- Side of a toy horse's head, with its ear. Left and right must be the same piece: 80,000 a year.
- Head plate: 43.2 × 27.2 × 8 mm, with 4.7 mm through holes on an 8 mm grid. From its centre, the cheeks stand behind it on the rows at y = −8 and +8. The hole at (0, −8) is 6.6 mm wide and gives no hold.
- The neck, 8 mm thick, stands between the cheeks, from y = −4 to +4.
- The ear should show at least 10 mm beyond the plate's end at x = 21.6.
- Pushed on and pulled off by a child. Someone will lift the whole toy by an ear: 5 N.

Each cheek is a five-hole ABS bar, 43.2 mm long and 8 mm thick, so it just fits beside the neck. It stands on edge behind the plate.

Three pegs, 16 mm apart, point at the plate. On one side the middle peg falls in the wide hole, but the two outer ones still grip, so one shape serves both sides. Two more pegs on the far edge and the five holes let a child build on.

The ear is a round pin of 4.2 mm, 12 mm long, that flares to 5.2 mm at its tip. With 5 N across the tip its root sees 5 × 12 / 7.3 = 8.2 MPa, which is little for ABS.

The ear stands on an end wall of 1.1 mm, and the web between that wall and the last hole's ring is no thicker. Pushed toward the neck or away from it, the ear would bend this web: if the web took it all, over its 9 mm width, it would see 5 × 13.1 / 1.8 = 36 MPa, close to the 40 MPa or so at which ABS yields. So a rib 7.2 mm high, half on each face of the web, ties the wall to the ring. It is 1.1 mm wide in the middle and, with its draft, 1 mm at its edges, and sees 5 × 13.1 / 8.7 = 7.5 MPa.

Ear and pegs all lie in the bar's middle plane. The mould parts there and needs no slide, and the gate sits on the plain end.

CAD program (build123d, mm):

```python
"""Cheek. The origin is in the bar's middle hole, halfway through its thickness; x runs to the ear, and y toward the head plate, whose back lies at y = 5.6."""

import math
from functools import cache
from build123d import *

P = 8  # hole pitch
T = 8  # thickness of plates and bars
EDGE = 5.6  # from the last hole to a block's edge
RIM = 1.1
WEB = 1.1
DRAFT = 1
HOLE_D, RING_D = 4.7, 7
BEARING_D, BEARING_RING_D = 6.6, 9.4  # the wide holes, in which shafts run free
LEAD_IN = 0.2
LEAD_IN_DEPTH = 0.4
PEG_D, PEG_L, PEG_CHAMFER, PEG_FLATS = 4.6, 3.25, 0.25, 4  # the shank only guides, 0.1 free in its hole
RIB_D, RIB_W, RIB_RAMP = 4.76, 0.4, 0.5
PEG_POCKET, PEG_WEB = 2, 1.4
TIE_L, TIE_DROP = 1.6, 0.4  # short rib from the last ring to the ear's wall
EAR_D, EAR_L, EAR_BEAD_D, EAR_BEAD_L = 4.2, 12, 5.2, 1.6
BASE = (Align.CENTER, Align.CENTER, Align.MIN)


def polar(length, angle):
    return length * math.cos(math.radians(angle)), length * math.sin(math.radians(angle))


def row(count):
    return [(k - (count - 1) / 2) * P for k in range(count)]


def boss(d, root, tip, mode=Mode.ADD, taper=DRAFT):
    """A round boss, or a cored hole, from z = root to z = tip, where it is d across."""
    radii = (d / 2 + abs(tip - root) * math.tan(math.radians(taper)), d / 2)
    with Locations((0, 0, (root + tip) / 2)):
        if taper:
            Cone(*(radii if tip > root else radii[::-1]), abs(tip - root), mode=mode)
        else:
            Cylinder(d / 2, abs(tip - root), mode=mode)


def drafted(outline, rise, mode=Mode.ADD, taper=DRAFT):
    """Extrudes a level sketch up or down, narrowing by the draft as it goes."""
    prisms = []
    for island in outline.faces():
        with BuildPart() as prism:
            extrude(island, amount=rise, dir=(0, 0, 1))
            if taper:
                walls = [face for face in prism.faces() if abs(face.normal_at().Z) < 0.5]
                draft(walls, Plane(island.center(), z_dir=(0, 0, rise)), taper)
        prisms.append(prism.part)
    add(prisms, mode=mode)


@cache
def stud(length=PEG_L, lead=PEG_CHAMFER):
    """A face peg along +z, with its two gripping ribs on x."""
    with BuildPart() as part:
        with BuildSketch(Plane.XZ):
            Polygon((0, 0), (RIB_D / 2, 0), (RIB_D / 2, length - lead - RIB_RAMP), (PEG_D / 2 - 0.05, length - lead), (0, length - lead), align=None)
        revolve(axis=Axis.Z)
        Box(2 * RIB_D, RIB_W, length, align=BASE, mode=Mode.INTERSECT)
        Cylinder(PEG_D / 2, length, align=BASE)
        chamfer(part.faces().sort_by(Axis.Z)[-1].edges(), lead)
    return part.part


@cache
def peg():
    """An edge peg along +x, flatted and cored on both faces; its ribs lie in the block's plane."""
    with BuildPart() as part:
        with Locations(Plane.YZ.offset(-RIM / 2)):
            add(stud(PEG_L + RIM / 2))
        Box(4 * PEG_L, 2 * RIB_D, PEG_FLATS, mode=Mode.INTERSECT)
        with Locations(*[((PEG_L - RIM) / 2 + 0.05, 0, side * (PEG_WEB + PEG_D) / 2) for side in (-1, 1)]):
            Box(PEG_POCKET + 0.1, PEG_POCKET, PEG_D, mode=Mode.SUBTRACT)
    return part.part


@cache
def bore(length, d=HOLE_D, lead=LEAD_IN):
    """A peg hole about z = 0: from each mouth a lead-in and a straight seat, then draft down to where the two core pins meet."""
    seat = min(PEG_L, length / 2)
    with BuildPart() as part:
        boss(d, length / 2, length / 2 - seat, taper=0)
        if seat < length / 2:
            with BuildSketch(Plane.XY.offset(length / 2 - seat)) as floor:
                Circle(d / 2)
            drafted(floor.sketch, seat - length / 2, taper=2 * DRAFT)
        with Locations((0, 0, length / 2 - LEAD_IN_DEPTH)):
            Cone(d / 2, d / 2 + lead, LEAD_IN_DEPTH, align=BASE)
        mirror(about=Plane.XY)
    return part.part


def perforate(outline, holes, bearings=(), thick=T, bearing_d=BEARING_D, bearing_ring_d=BEARING_RING_D):
    """The body of a block about z = 0: a rim round a middle web, and a ring round each hole."""
    small = [at for at in holes if at not in bearings]
    with BuildSketch(Plane.XY.offset(thick / 2)) as recess:
        add(outline)
        offset(amount=-RIM, kind=Kind.INTERSECTION)
    drafted(outline, thick / 2)
    drafted(recess.sketch, (WEB - thick) / 2, Mode.SUBTRACT)
    with Locations(*small):
        boss(RING_D, 0, thick / 2)
    if bearings:
        with Locations(*bearings):
            boss(bearing_ring_d, 0, thick / 2)
            boss(bearing_d, thick / 2, 0, Mode.SUBTRACT)
    mirror(about=Plane.XY)
    with Locations(*small):
        add(bore(thick), mode=Mode.SUBTRACT)


def pegs(*sites):
    """Edge pegs, each given by the hole that it stands beside and the angle at which it points."""
    with Locations(*[Location(Vector(at) + Vector(polar(EDGE, angle)), angle) for at, angle in sites]):
        add(peg())


def ties(*sites):
    """Short ribs from ring to rim, each given by its hole and the angle at which it runs."""
    places = [Location(Vector(at) + Vector(polar(RING_D / 2 + 0.5, angle)), angle) for at, angle in sites]
    with BuildSketch() as ribs:
        with Locations(*places):
            Rectangle(TIE_L, RIM)
    for side in (-1, 1):
        drafted(ribs.sketch, side * (T / 2 - TIE_DROP))


def grid_block(columns, rows, bearings=(), ends=None, plain=()):
    """A plate or bar. Its pegs are staggered from one edge to the opposite one. plain: where the lower edge has none."""
    xs, ys = row(columns), row(rows)
    with BuildSketch() as outline:
        Rectangle(2 * (xs[-1] + EDGE), 2 * (ys[-1] + EDGE))
    perforate(outline.sketch, [(x, y) for x in xs for y in ys], bearings)
    if ends is None:
        ends = [((xs[-1], y), 0) for y in ys[::2]] + [((xs[0], y), 180) for y in ys[1::2]]
    pegs(*[((x, ys[-1]), 90) for x in xs[::2]], *[((x, ys[0]), -90) for x in xs[1::2] if x not in plain], *ends)


with BuildPart() as part:
    grid_block(5, 1, ends=[])
    ties(((2 * P, 0), 0))  # spares the web behind the ear
    with Locations(Plane.YZ.offset(2 * P + EDGE)):
        boss(EAR_D, -RIM / 2, EAR_L, taper=0)
        with Locations((0, 0, EAR_L - EAR_BEAD_L)):
            Cone(EAR_D / 2, EAR_BEAD_D / 2, EAR_BEAD_L, align=BASE)
    chamfer(part.faces().sort_by(Axis.X)[-1].edges(), PEG_CHAMFER)

result = part.part
```
